A teaching robot drops wooden cubes into open bins, and pupils take them out again by hand.

- Cubes: 40 mm, 46 g. At least two must lie side by side on the floor.
- The robot carries a cube with its underside 52 mm above the surface on which the bins stand, and lets go at 18 mm.
- Bins stand loose, two in a row, at least 123 mm from middle to middle along the row. From back to front there is room for 110 mm.
- Empty bins must stack for storage without jamming in each other.
- They are dropped and knocked about in class.
- Four go into each kit, so 8,000 a year.

A cube crosses the rim with its underside at 52 mm, so the bin is 45 mm high and leaves 7 mm. The floor is 70 × 92 mm outside. Within the 1.6 mm walls that is about 89 mm of width, enough for two 40 mm cubes.

Polypropylene takes drops without cracking, and 8,000 a year justify a mould. The sides lean out by 3°, so the bin leaves the core easily.

The front is only 22 mm high and leans out by 12 mm. Nearly 20 mm of a cube stands above it, and fingers can grip that.

Tapered tubs would wedge together. Near the top each side therefore steps out into a ledge 4 mm wide, and its two outside ribs have feet as wide as the ledge, on which the next bin stands. The ledge is 39.6 mm up and a cube's top 41.6 mm, so bins stack only when empty. At the rim the bin is 105 mm wide, which leaves 18 mm between neighbours. The back has a flat lip.

The part in FreeCAD (millimetres):

```python
"""Sorting bin."""

import math
import FreeCAD as App
import Part
from FreeCAD import Vector


class Bin:
    """Outside sizes of the floor, and the height."""

    def __init__(self, long, wide, high):
        self.long = long
        self.wide = wide
        self.high = high


SORTING_BIN = Bin(70, 92, 45)
BIN_WALL, BIN_DRAFT, BIN_CORNER = 1.6, 3, 3
BIN_LEDGE, BIN_RIM, BIN_HOOK = 4, 7, 7  # stacking ledge: width, depth below the top; flat lip at the back
BIN_MOUTH, BIN_FRONT, BIN_SLOPE = 11, 22, 23  # the front leans out, is this high, and the sides rise over this length
BIN_RIBS = (0.4, 0.72)  # of the floor's length; their feet stand on the whole width of the ledge below


def slope(degrees):
    return math.tan(math.radians(degrees))


def block(x0, x1, y0, y1, z0, z1):
    return Part.makeBox(x1 - x0, y1 - y0, z1 - z0, Vector(x0, y0, z0))


def ruled_solid(sections):
    """A solid through closed outlines, each a list of edges in the same order; arcs keep their radius."""
    faces = [Part.Face(Part.Wire(sections[0])), Part.Face(Part.Wire(sections[-1]))]
    for lower, upper in zip(sections, sections[1:]):
        for a, b in zip(lower, upper):
            a0, a1 = a.Vertexes[0].Point, a.Vertexes[-1].Point
            b0, b1 = b.Vertexes[0].Point, b.Vertexes[-1].Point
            if isinstance(a.Curve, Part.Circle):
                faces.append(a.extrude(b0 - a0))
            else:
                faces.append(Part.Face(Part.makePolygon([a0, a1, b1, b0, a0])))
    shell = Part.makeShell(faces)
    shell.sewShape()
    return Part.Solid(shell)


def bin_section(size, z, inset, ledge=0.0):
    """The bin's outline at height z; its back lies at x = 0 and its front leans toward +x."""
    out = z * slope(BIN_DRAFT) - inset
    front = size.long + out + BIN_MOUTH * min(z / BIN_FRONT, 1)
    half = size.wide / 2 + out + ledge
    r = BIN_CORNER - inset
    corners = [(front - r, half - r), (r - out, half - r), (r - out, r - half), (front - r, r - half)]
    arcs = [
        Part.makeCircle(r, Vector(x, y, z), Vector(0, 0, 1), 90 * i, 90 * (i + 1))
        for i, (x, y) in enumerate(corners)
    ]
    edges = []
    for arc, following in zip(arcs, arcs[1:] + arcs[:1]):
        edges += [arc, Part.makeLine(arc.Vertexes[-1].Point, following.Vertexes[0].Point)]
    return edges


def bin_body(size, inset):
    """Tub and stacking ledge, inset inside the skin."""
    top, ledge_z = size.high + inset, size.high - BIN_RIM + inset
    body = ruled_solid([bin_section(size, z, inset) for z in (inset, BIN_FRONT, ledge_z)])
    ledge = ruled_solid([bin_section(size, z, inset, BIN_LEDGE) for z in (ledge_z, top)])
    return body.fuse(ledge)


def bin_mouth(size):
    """What is cut away over the low front."""
    front = size.long + BIN_MOUTH
    points = [
        (front - 1, BIN_FRONT),
        (front + 2, BIN_FRONT),
        (front + 5, size.high + 2),
        (front - 1 - BIN_SLOPE, size.high + 2),
        (front - 1 - BIN_SLOPE, size.high),
    ]
    profile = Part.makePolygon([Vector(x, -size.wide, z) for x, z in points + points[:1]])
    return Part.Face(profile).extrude(Vector(0, 2 * size.wide, 0))


def bin_rib(x, foot, head, high):
    sections = []
    for thick, half, z in ((0.9, foot, 0), (1.6, head, high)):
        x0, x1 = x - thick / 2, x + thick / 2
        corners = [Vector(x0, -half, z), Vector(x1, -half, z), Vector(x1, half, z), Vector(x0, half, z)]
        sections.append([Part.makeLine(p, q) for p, q in zip(corners, corners[1:] + corners[:1])])
    return ruled_solid(sections)


size = SORTING_BIN

half, ledge_z = size.wide / 2, size.high - BIN_RIM
rim = half + BIN_LEDGE + size.high * slope(BIN_DRAFT) - 0.5
hook = block(-BIN_HOOK - 2, 0, -rim, rim, size.high - BIN_WALL, size.high)
ribs = [bin_rib(share * size.long, half + BIN_LEDGE, rim - 0.5, ledge_z + 0.5) for share in BIN_RIBS]
tub = bin_body(size, 0).multiFuse([hook] + ribs)
tub = tub.cut(bin_body(size, BIN_WALL)).cut(bin_mouth(size))

result = tub.removeSplitter()
Part.show(result)
```
